To tighten the V-belt of a diesel engine, its charging alternator swings on a pivot and is then locked by this strap. The strap's fixed end goes under an M8 bolt in the front of the thermostat housing; from that bolt the alternator's ear, with an M8 thread, lies 109 mm out and 10 mm down in the same upright plane, and must be able to come 30 mm nearer for fitting the belt and go 27 mm further as it wears. The ear is 133 mm from the pivot and the belt pulls 78 mm from it with at most 600 N (an estimate), which puts at most 370 N on the strap; the alternator's nose, 44 mm across, stands out through the plane, 51 mm further out than the ear and 58 mm lower, a guard plate with a slot for the alternator's shaft stands 22 mm in front of the plane, the engine shakes, and 200 are needed a year.

Both ends bolt to faces in one plane, so a flat strap will do, cut by laser from 6 mm S235 with no bend.

The fixed end has a 9 mm hole, the other a straight slot 9 mm wide. The ear moves on an arc, but the strap turns about its fixed bolt and follows, so the slot need not be curved. The bolt can travel 57 mm in it: 30 toward the fixed end to slip the belt on, 27 outward to take up wear.

The outer end is narrower than the fixed one, because the alternator's nose swings toward it as the ear comes nearer. With the ear 30 mm nearer, an end with a radius of 12 mm would run 3.5 mm into the nose; with 7.5, and straight sides tapering to it, it clears the nose by 1 mm.

The alternator cannot yet use all of its travel, though: the guard plate's slot stops its shaft when the ear is 25 mm nearer or 17 mm further. The guard's designer is asked to let the slot follow the shaft's arc, and to make it 6 mm longer inward and 8 mm longer outward.

The strap is 24 mm wide at its fixed end and 15 at the other, with both ends round, and about 156 mm long in all. Beside the slot 5 mm are left on each side at its inner end and 3 at its outer end, and 370 / (2 x 3 x 6) = 10 MPa is little for steel. With a bolt head of 5.3 mm it stands 11 mm forward, half of the room before the guard plate.

The model, in CadQuery:

```python
"""Tension strap, where it stands on the engine: x forward, y across and z up from the crankshaft's axis. The fixed bolt is at y = -40, z = 396."""

from math import dist
import cadquery as cq

CLEAR = {8: 9}
THERMOSTAT_X1 = 385
THERMOSTAT_SPOTS = [(-40, 396), (-40, 432), (34, 432)]
CHARGER_EAR = (-149, 386)
STRAP_TRAVEL = (-30, 27)  # of the ear along the slot; it gives the belt 22 of slack for fitting, and takes up 14 of its length as it wears
ROOT_R, END_R = 12, 7.5  # the outer end is narrower, to clear the alternator's nose when the ear is nearest

root, ear = THERMOSTAT_SPOTS[0], CHARGER_EAR
slack, tight = (dist(root, ear) + travel for travel in STRAP_TRAVEL)

# The straight sides touch both round ends in this direction from their centres
lean = (ROOT_R - END_R) / tight
rise = (1 - lean**2) ** 0.5

# Local x runs along the strap, from the thermostat bolt to the charger's ear
along = cq.Plane(
    origin=(THERMOSTAT_X1, *root),
    xDir=(0, ear[0] - root[0], ear[1] - root[1]),
    normal=(1, 0, 0),
)

strap = (
    cq.Workplane(along)
    .moveTo(ROOT_R * lean, ROOT_R * rise)
    .lineTo(tight + END_R * lean, END_R * rise)
    .threePointArc((tight + END_R, 0), (tight + END_R * lean, -END_R * rise))
    .lineTo(ROOT_R * lean, -ROOT_R * rise)
    .threePointArc((-ROOT_R, 0), (ROOT_R * lean, ROOT_R * rise))
    .close()
    .extrude(6)
    .pushPoints([(0, 0)])
    .circle(CLEAR[8] / 2)
    .pushPoints([((slack + tight) / 2, 0)])
    .slot2D(tight - slack + CLEAR[8], CLEAR[8])
    .cutThruAll()
)

result = strap
```
